A curved door on a delivery robot turns 105° about an upright hub. This arm joins the door to the hub and lets a latch hold it. With the door shut, x runs right and y rearward from the hub's axis; heights are from the hub's flange, on which the arm lies.
- Hub: barrel 36, rising 6 above the flange; M4 at 45° on radius 24.
- Door: M3 screws from the front at (±110, −149), (0, −187), height −6.5. Its seats lie at those y.
- Latch bolt: 8 square, from its case at y 82 forward to y 74, x −19.5 to −11.5, height 1.5. It needs an edge to hold, with 0.5 play.
- Two inductive switches, range 2.5, look down from height 4 at radius 60. Each must see steel 5° beyond the rear direction at its end of travel.
- Room: height −30 to 11, except at two fixed rests, 16 wide and 3 thick, with their front faces at (±82, −145). They rise to height −2 and catch the arm when someone leans on the door. Two fixed stop pins, 12 thick, stand at (−46, −116) and (116, 46) and rise to height −14. What is bent down must pass rests and pins as the door turns.
- A 200 N pull at the door, radius 197, is held by the bolt alone.
- 2,000 a year.

The pull gives 39 N m, which the bolt holds at 77 mm with about 510 N. I give it a flag that points straight back from the hub, 22 wide and reaching 80 from the axis. At the eye, 45 mm inside the bolt, 3 mm sheet sees 510 × 45/242 = 95 MPa. S355 holds that with a wide margin, and steel is also what the inductive switches see best. The flag's top lies 1 mm under them, and its half width of 11 covers the 5.2 mm that 5° takes at their radius.

Toward the door the sheet fans out to three lugs, bent down, with pressed-in M3 nuts. The door can then be screwed on from the front.

A flat sheet would sag and twist when someone leans on the door, so a rib is bent down along each side edge, reaching 12 mm below the sheet. The ribs end 147 mm from the axis and the rests begin at 160, so the ribs turn inside them; the door's lugs turn outside them. Over the stop pins the ribs pass with 2 mm to spare, so they can't be made much deeper. Two windows take out weight between them. Laser cutting and bending make all but the three nut holes from one blank, zinc plated. Those holes begin 1.4 mm below their bends, which would pull them oval, so they are drilled to 4.2 after bending, before the plating.

The part in build123d (millimetres):

```python
"""Lower carrier."""

import math
from build123d import *

SHEET_T = 3
FLOOR_Z = 222
FLOOR_TOP = FLOOR_Z + SHEET_T
CLINCH_D = {3: 4.2, 4: 5.4}
DOOR_FIX, DOOR_FIX_Z = [(-110, -149), (0, -187), (110, -149)], 248.5  # about the doors' axis
HUB_D = 36
HUB_FLANGE_Z = (19, 30)
HUB_SCREW_R = 24
CARRIER_T, CARRIER_ROOT, CARRIER_RIB = 3, (26, -12), (14, 120, 9)  # the ribs along its edges: from, to, straight
FLAG_ANGLE = 180
FLAG_R = 80
FLAG_W = 22
SIDES = (1, -1)
UP = (0, 0, 1)
BACK = (0, 1, 0)


def polar(r, angle, y=0):
    """A place r from (0, y), at an angle from the front toward the right."""
    return r * math.sin(math.radians(angle)), y - r * math.cos(math.radians(angle))


def pin(d, at, way, length, draft=0):
    """A round pin from at, which widens by its draft."""
    plane, wide = Plane(at, z_dir=way), d + 2 * length * math.tan(math.radians(draft))
    return Solid.make_cone(d / 2, wide / 2, length, plane) if draft else Solid.make_cylinder(d / 2, length, plane)


def circles(d, places):
    with Locations(*places):
        Circle(d / 2, mode=Mode.SUBTRACT)


def both_sides(points):
    """A closed outline from its right half."""
    return [*points, *[(-x, y) for x, y in points[::-1]]]


def fold(at, way, width, t, lead, *legs):
    """A flange that leaves a sheet's edge at (x, y) toward way: a straight lead, then (angle, straight) for each bend. Inside radius t; up is positive."""
    way = Vector(*way)
    side = way.cross(Vector(UP))
    p, ahead, up = Vector(*at) - side * (width / 2), way, Vector(UP)
    under, over = [], []
    start = p
    for angle, straight in ((0, lead), *legs):
        if angle:
            centre = p + up * (2 * t if angle > 0 else -t)
            arm = lambda v, share: centre + (v - centre).rotate(Axis((0, 0, 0), side), angle * share)
            for edges, q in ((under, p), (over, p + up * t)):
                edges.append(Edge.make_three_point_arc(q, arm(q, 0.5), arm(q, 1)))
            p, ahead, up = arm(p, 1), *(v.rotate(Axis((0, 0, 0), side), angle) for v in (ahead, up))
        for edges, q in ((under, p), (over, p + up * t)):
            edges.append(Edge.make_line(q, q + ahead * straight))
        p += ahead * straight
    ends = [Edge.make_line(p, p + up * t), Edge.make_line(start, start + Vector(0, 0, t))]
    add(Solid.extrude(Face(Wire([*under, ends[0], *over[::-1], ends[1]])), side * width))


def cross_holes(d, places, y):
    """Holes along Y at (x, z) through a lug whose face lies at y."""
    add([pin(d, (x, y - 4, z), BACK, 8) for x, z in places], mode=Mode.SUBTRACT)


def hub_screws(turn=0):
    return [polar(HUB_SCREW_R, a + turn) for a in (45, 135, 225, 315)]


def carrier_middle():
    """The eye on the hub, and the flag that the end switches see and the lock holds."""
    Circle(32)
    with Locations(Rot(0, 0, FLAG_ANGLE) * Pos(0, -FLAG_R / 2)):
        RectangleRounded(FLAG_W, FLAG_R, 1)
    Circle(HUB_D / 2 + 0.15, mode=Mode.SUBTRACT)
    circles(4.5, hub_screws())


def lightening(half_angle, r0, r1):
    for s in SIDES:
        hole = Face(Wire.make_polygon([polar(r, s * a) for r, a in ((r0, 12), (r1, 4), (r1, half_angle), (r0, half_angle - 6))][::s]))
        add(hole.fillet_2d(4, hole.vertices()), mode=Mode.SUBTRACT)


def carrier_ribs(corner):
    """A rib folded down from each edge, which runs from the root to that corner."""
    start, end, straight = CARRIER_RIB
    along = (Vector(corner) - Vector(CARRIER_ROOT)).normalized()
    middle = Vector(CARRIER_ROOT) + along * ((start + end) / 2)
    for s in SIDES:
        fold((s * middle.X, middle.Y), (-s * along.Y, along.X), end - start, CARRIER_T, CARRIER_T, (-90, straight))


t, (side_x, side_y), (_, middle_y) = CARRIER_T, DOOR_FIX[2], DOOR_FIX[1]
screw_z, corner = DOOR_FIX_Z - FLOOR_TOP - HUB_FLANGE_Z[1], (side_x + 11, -125)
with BuildPart() as p:
    with BuildSketch():
        Polygon(*both_sides([(12, middle_y + 3 * t), (60, -170), (side_x - 11, side_y + 3 * t), (side_x + 11, side_y + 3 * t), corner, CARRIER_ROOT]), align=None)
        carrier_middle()
        lightening(34, 60, 152)
    extrude(amount=t)
    carrier_ribs(corner)
    for x, y in DOOR_FIX:
        fold((x, y + 3 * t), (0, -1), 14, t, t, (-90, 9))
        cross_holes(CLINCH_D[3], [(x, screw_z)], y)

result = p.part
```
